In a small air press the cylinder stands nose down in the frame, and the part wanted here, 300 a year, ties the two together. With the cylinder's axis and front face as datum, the cylinder has a 94 mm square front, a spigot 45 mm in diameter and 33 mm long, and four M10 threads, 16 mm deep, on a 72 mm square. The frame offers a 4 mm steel plate whose underside is level with that front face, with a 96 mm square opening for the cylinder and four 11 mm holes at 126 x 63 mm, reached from above; a sheet 14 mm lower leaves an opening of 176 x 108 mm, and at 8 bar the cylinder pushes upward with 4.0 kN.

Placed under the frame's plate, the flange is pressed against it by the working stroke, so the screws to the frame do not carry the 4.0 kN. The block is 168 x 100 mm, which passes the sheet's opening with 4 mm all round and overlaps the frame's opening by 36 mm at each end.

At worst the frame bears on the block's ends only, and each half takes 2.0 kN over the 48 mm from there to the cylinder's screws. That is 96 N m on the section through the bore, 55 x 25 mm, or about 17 MPa. Aluminium is ample, and light.

The 25 mm thickness serves the screws. Counterbores 12 mm deep sink the cylinder's screw heads and leave 13 mm beneath them, so an M10 x 25 reaches 12 mm into the cylinder. The outer M10 threads run through the full thickness.

Seat, 45.1 mm spigot bore and threads are milled in one set-up, which keeps the cylinder square to the frame. Bore and threads are masked for painting.

CAD program (build123d, mm):

```python
"""Cylinder flange, as it stands in the press: z = 0 is its lower face, and the cylinder's front face lies on z = 25."""

from build123d import *

CYL_SCREWS = 72
SPIGOT_D = 45
FLANGE_L, FLANGE_W, FLANGE_T, FLANGE_R = 168, 100, 25, 3
FLANGE_BORE, FLANGE_SINK_D, FLANGE_SINK = SPIGOT_D + 0.1, 18, 12  # ISO mounting 80
FLANGE_HOLES = [(x, y) for x in (-63, 63) for y in (-31.5, 31.5)]  # ISO 15552 flange, 126 x 63
CYL_HOLES = [(x * CYL_SCREWS / 2, y * CYL_SCREWS / 2) for x in (-1, 1) for y in (-1, 1)]
CLEAR = {3: 3.4, 4: 4.5, 5: 5.5, 6: 6.6, 8: 9, 10: 11, 12: 13.5}
CUT = Mode.SUBTRACT
MIDDLE = [(0, 0)]


def slab(w, h, z0, z1, at=MIDDLE, r=0, on=Plane.XY, mode=Mode.ADD):
    """Rectangular pads or pockets with corner radius r, from z0 to z1 over the plane."""
    with BuildSketch(on.offset(z0)) as outline:
        with Locations(*at):
            RectangleRounded(w, h, r) if r else Rectangle(w, h)
    extrude(outline.sketch, amount=z1 - z0, dir=on.z_dir, mode=mode)


def boss(d, z0, z1, at=MIDDLE, on=Plane.XY, mode=Mode.ADD):
    with Locations(*[on.location * Pos(x, y, (z0 + z1) / 2) for x, y in at]):
        Cylinder(d / 2, abs(z1 - z0), mode=mode)


def drill(d, at=MIDDLE, z0=-2000, z1=2000, on=Plane.XY):
    boss(d, z0, z1, at, on, CUT)


with BuildPart() as flange:
    slab(FLANGE_L, FLANGE_W, 0, FLANGE_T, r=FLANGE_R)
    drill(FLANGE_BORE)
    drill(CLEAR[10], CYL_HOLES)
    drill(FLANGE_SINK_D, CYL_HOLES, 0, FLANGE_SINK)
    drill(10, FLANGE_HOLES)

result = flange.part
```
